An arm finds its zero when something on it shades a fixed slotted light sensor. Please design that something.

Datum: the sensor's light axis in x (rearward), the arm's middle in y, the arm's top in z, with the arm at the rear end of its working travel.

- Arm: 40 mm wide, flat on top, M3 threads at x 1, y ±6.
- Sensor: slot 5 mm wide, centred on y 36 and open along x. Fork tips at z -30.5, slot floor at z -39.5. The light passes 1 to 4 mm below the tips.
- A clamp block with screw heads stands beside the arm out to y 27.7, up to z -0.5.

The sensor must switch when the arm is 6 mm ahead of this position, and stay dark to the end stop, 1.85 mm behind it. The arm moves at up to 200 mm/s and shakes while marking. 2,000 a year.

A strip of 1.5 mm DC01, laser-cut and bent once, reaches over the clamp block and down into the slot. Blackening keeps stray reflections low.

The strip is 10 mm wide, from x -4 to 6. With the arm 6 mm forward, its rear edge stands exactly on the light axis, so that edge is the switching edge. At the end stop the front edge is still 2.15 mm ahead of the axis, and the sensor stays dark.

The leg hangs to z -37. That is 2.5 mm below the light and 2.5 mm above the slot's floor. Its middle lies on y 36, with 1.75 mm free on each side for shake and bending tolerance.

The flat part lies on the arm from y -11 outwards and takes two M3 screws in 3.4 mm holes. Two screws keep it from turning, which would shift the zero.

CAD program (build123d, mm):

```python
"""Y flag. The sensor's light axis is at x = 126 here; y and z are counted as in the brief."""

from build123d import *

BOTH = (-1, 1)
CLEAR = {3: 3.4, 4: 4.5, 5: 5.5, 6: 6.6}
Y_HOME = 6  # the sensor switches with the arm this far ahead of the rear end of its working travel
FLAG_T = 1.5
Y_SENSOR = (126, 36)
Y_FLAG_L, Y_FLAG_TAIL, Y_FLAG_DROP = 10, 11, 37
Y_FLAG_X = Y_SENSOR[0] + Y_HOME - Y_FLAG_L / 2
Y_FLAG_SCREWS = [(Y_FLAG_X, s * 6) for s in BOTH]


def flange(root, out, turn, width, height, t):
    """A square bend of inner radius t with its leg. root: the middle of the flat's edge, on the bend's outer side; height is measured from that side."""
    plane = Plane(root, x_dir=out, z_dir=Vector(out).cross(Vector(turn)))
    with BuildPart() as leg:
        with BuildSketch(plane):
            with Locations((0, 2 * t)):
                Circle(2 * t)
                Circle(t, mode=Mode.SUBTRACT)
            Rectangle(2 * t, 2 * t, align=Align.MIN, mode=Mode.INTERSECT)
            with Locations((t, 2 * t)):
                Rectangle(t, height - 2 * t, align=Align.MIN)
        extrude(amount=width / 2, both=True)
    return leg.part


root = Y_SENSOR[1] - 1.5 * FLAG_T
with BuildPart() as flag:
    with BuildSketch() as plate:
        with Locations((Y_FLAG_X, root)):
            Rectangle(Y_FLAG_L, root + Y_FLAG_TAIL, align=(Align.CENTER, Align.MAX))
        fillet(plate.vertices().group_by(Axis.Y)[0], 2)
        with Locations(*Y_FLAG_SCREWS):
            Circle(CLEAR[3] / 2, mode=Mode.SUBTRACT)
    extrude(amount=FLAG_T)
    add(flange((Y_FLAG_X, root, FLAG_T), (0, 1, 0), (0, 0, -1), Y_FLAG_L, Y_FLAG_DROP + FLAG_T, FLAG_T))

result = flag.part
```
